Background: a small shuttle's plastic roof is bonded to cross-members that span its welded aluminium cage. One of these, near each end of the cabin, also carries a passenger display.

Datum: vehicle centre line, level with the top of the cage's side beams.

- Side beams: 40 mm wide, from 640 to 680 mm out on each side.
- The body's outer surface stands 156 mm above the datum at the centre, 149 at 240 mm out, 122 at 480 and 93 at 600. It comes down to the datum at 760 mm. Panels are 4 mm thick, and the adhesive needs about 8 mm.
- Display: 2.2 kg, hung by two M6 screws, 100 mm each side of centre and 103 mm up.
- Up to eight cables of 4 to 6 mm run lengthwise in one bundle, 200 mm off centre and 113 mm up.
- Worst load: 3 g on the display and about 2 kg of roof.
- Keep as much headroom as possible.
- 300 a year.

The roof's curve is no simple arc, so a bent tube would leave an uneven bond gap. I cut the bow on edge from 12 mm plate of 6061-T6: the laser follows the curve 12 mm under the outer surface, which leaves 8 mm for adhesive, and the plate's edge is the bonding face.

The feet stand on the side beams and are welded there. The underside rises from them to 85 mm above the datum at mid-span, for headroom.

Strength hardly matters. 4.2 kg at 3 g is 124 N; at the middle of a 1,280 mm span it gives 40 N m. Even the slimmest place, about 43 mm deep, has 12 × 43² / 6 = 3,700 mm³, less 3% for its rounded edges, so 11 MPa.

Two 6.6 mm holes take the display's screws. Two 22 mm holes pass the cables, one on each side, so the bow can be fitted either way round.

The laser leaves the plate's edges sharp, but passengers' heads come near the underside and cables lie in the 22 mm holes. So both edges of the underside between the feet, and both rims of these holes, are rounded to 3 mm before the bow is welded in. Of the plate's 12 mm, 6 stay flat between the two roundings.

The model, in CadQuery:

```python
"""Outer bow, lying flat: x runs across the vehicle from its centre line, y up from the ground, z through the plate.

The brief's datum, the top of the side beams (HEADER), is at y = 2015.
"""

import math
import cadquery as cq

NOSE_X, NOSE_Z, NOSE_R = 1898, 540, 2070  # foremost point of the capsule, its height, and the radius of the end's profile
HALF_W, WAIST_Z, SIDE_R = 897, 1140, 4450  # the same for the side
ROOF_Z, SILL_Z, SILL_TUCK = 2178, 173, 25
HEADER_Y = (640, 680)
HEADER_Z = (1975, 2015)
BOW_X = (300, 640)
BOW_T = 12
EDGE_R = 3  # where heads or cables can touch the plate's edges
DISPLAY_SCREWS = [(s * 100, 2118) for s in (1, -1)]


def steps(first, last, count):
    return [first + (last - first) * k / (count - 1) for k in range(count)]


def sin(degrees):
    return math.sin(math.radians(degrees))


def cos(degrees):
    return math.cos(math.radians(degrees))


def tan(degrees):
    return math.tan(math.radians(degrees))


def bend(before, corner, after):
    """Start, middle and end of the tangent arc at a corner (u, v, radius)."""
    p, r = cq.Vector(*corner[:2]), corner[2]
    a = (cq.Vector(*before[:2]) - p).normalized()
    b = (cq.Vector(*after[:2]) - p).normalized()
    half = math.degrees(a.getAngle(b)) / 2
    points = (p + a * (r / tan(half)), p + (a + b).normalized() * (r / sin(half) - r), p + b * (r / tan(half)))
    return [(q.x, q.y) for q in points]


def level(x, y, z):
    """Under 1 inside the capsule, 1 on its skin."""
    length = max(NOSE_X - (z - NOSE_Z) ** 2 / (2 * NOSE_R), 100)
    width = max(HALF_W - (z - WAIST_Z) ** 2 / (2 * SIDE_R) - SILL_TUCK * math.exp(min((SILL_Z - z) / 90, 2)), 100)
    return ((x / length) ** 4 + (z / ROOF_Z) ** 22) ** 1.42 + (y / width) ** 2


def normal(p):
    x, y, z = p.toTuple()
    return cq.Vector(
        level(x + 0.1, y, z) - level(x - 0.1, y, z),
        level(x, y + 0.1, z) - level(x, y - 0.1, z),
        level(x, y, z + 0.1) - level(x, y, z - 0.1),
    ).normalized()


def on_skin(start, way, depth=0):
    """Where a line from inside comes within depth of the skin."""
    way = cq.Vector(*way).normalized()
    (x, y, z), (u, v, w), near, far = start, way.toTuple(), 0, 2400
    for _ in range(24):
        t = (near + far) / 2
        near, far = (t, far) if level(x + u * t, y + v * t, z + w * t) < 1 else (near, t)
    point = cq.Vector(x, y, z) + way * t
    return point - way * (depth / normal(point).dot(way))


def on_side(x, z, depth=0):
    return on_skin((x, 0, z), (0, 1, 0), depth)


def bow_line(x, depth):
    """The skin over the headers, seen from the end."""
    reach = math.degrees(math.atan2(on_side(x, HEADER_Z[1], 12).y, HEADER_Z[1] - 1300))
    points = [on_skin((x, 0, 1300), (0, sin(a), cos(a)), depth) for a in steps(-reach, reach, 25)]
    return [(p.y, p.z) for p in points]


x = BOW_X[1]
holes = DISPLAY_SCREWS

top, seat = bow_line(x, 12), HEADER_Z[1]
under = [
    (HEADER_Y[0], seat),
    (480, 2085, 300),
    (240, 2100, 900),
    (-240, 2100, 900),
    (-480, 2085, 300),
    (-HEADER_Y[0], seat),
]

outline = cq.Workplane("XY").spline(top).lineTo(*under[0])
for before, corner, after in zip(under, under[1:], under[2:]):
    start, middle, end = bend(before, corner, after)
    outline = outline.lineTo(*start).threePointArc(middle, end)

bow = (
    outline.lineTo(*under[-1])
    .close()
    .extrude(BOW_T)
    .pushPoints(holes)
    .circle(6.6 / 2)
    .cutThruAll()
    .pushPoints([(s * 200, 2128) for s in (1, -1)])
    .circle(22 / 2)
    .cutThruAll()
)


def underside(e):
    """From foot to foot."""
    middle = e.positionAt(0.5)
    return abs(middle.x) < HEADER_Y[0] and middle.y < 2105


def cable_hole(e):
    return e.geomType() == "CIRCLE" and round(e.radius()) == 11


result = (
    bow.faces("|Z")
    .edges()  # round the plate's two faces
    .filter(lambda e: underside(e) or cable_hole(e))
    .fillet(EDGE_R)
)
```
